- One of four radial arms that hold the plastic duct of an underwater thruster.
- Distances are from the shaft's axis, outwards along the arm.
- Inner end: a collar of anodised 6061 aluminium, with an 8 mm flat at 12.4 mm and a blind 6 mm H7 hole, 6.5 mm deep, below it.
- Outer end: a flat seat in the duct at 35.6 mm, in a slot 7.2 mm wide. An M3 × 10 countersunk screw comes through the duct and reaches 6.1 mm past the seat.
- Worst load: 160 N along the shaft at the outer end, when the vehicle backs into a ledge.
- The arm stands in the propeller's inflow, in sea water, for years.
- 4,000 a year.

Bending at the inner end sizes this arm. 160 N over 23.2 mm is 3,710 N mm, and on a 6 mm round foot that makes 175 MPa, under two thirds of the yield of 6061-T6. Cold-drawn stainless would be stronger, but in sea water it would eat the aluminium collar, so I keep to the collar's own alloy and anodise it clear.

The body is 7 mm bar at its drawn size, so only the ends need cutting. It fits the duct's slot with 0.1 mm a side. The foot is turned 0.03 mm over its hole for a press fit, with a slight taper at its tip to start it straight. It is 5.8 mm long in a 6.5 mm hole, so the shoulder seats on the flat before the foot bottoms, and sealant has somewhere to go.

The outer end is tapped M3 for 7.5 mm, deeper than the screw reaches.

The model, in build123d:

```python
"""Strut. z = 0 is the shoulder that seats on the collar's flat, 12.4 mm from the shaft's axis; z runs outwards along the arm."""

from build123d import *

lead = 0.4
strut_d = 7
strut_seat_r = 12.4
strut_end_r = 35.6
strut_len = strut_end_r - strut_seat_r
foot_d = 6
foot_len = 5.8
foot_press = 0.03
strut_tap_depth, strut_drill_depth = 7.5, 9
screw_d = 3
TOP = (Align.CENTER, Align.CENTER, Align.MAX)


def section(points):
    """A half section through (radius, z) points; a third number is the radius of the anticlockwise arc that leads to that point."""
    with BuildSketch(Plane.XZ) as sketch:
        with BuildLine():
            for a, b in zip(points, points[1:] + points[:1]):
                if len(b) == 3:
                    RadiusArc(a[:2], b[:2], -b[2])
                else:
                    Line(a[:2], b[:2])
        make_face()
    return sketch.sketch


def drilled(d, depth):
    """The section of a drilled hole that goes down from z = 0, with its 118 degree point."""
    return section([(0, 0), (0, -depth - 0.3 * d), (d / 2, -depth), (d / 2, 0)])


def tapped_hole(d, pitch, tap_depth, drill_depth):
    with BuildPart() as hole:
        revolve(drilled(d - pitch, drill_depth), Axis.Z)
        Cylinder(d / 2, tap_depth, align=TOP)
    return hole.part


foot_r = (foot_d + foot_press) / 2
strut_outside = [(foot_r - 0.2, -foot_len), (foot_r, 0.6 - foot_len), (foot_r, 0), (strut_d / 2, 0), (strut_d / 2, strut_len - lead), (strut_d / 2 - lead, strut_len)]

with BuildPart() as strut:
    revolve(section([(0, -foot_len), *strut_outside, (0, strut_len)]), Axis.Z)
    with Locations((0, 0, strut_len)):
        add(tapped_hole(screw_d, 0.5, strut_tap_depth, strut_drill_depth), mode=Mode.SUBTRACT)

result = strut.part
```
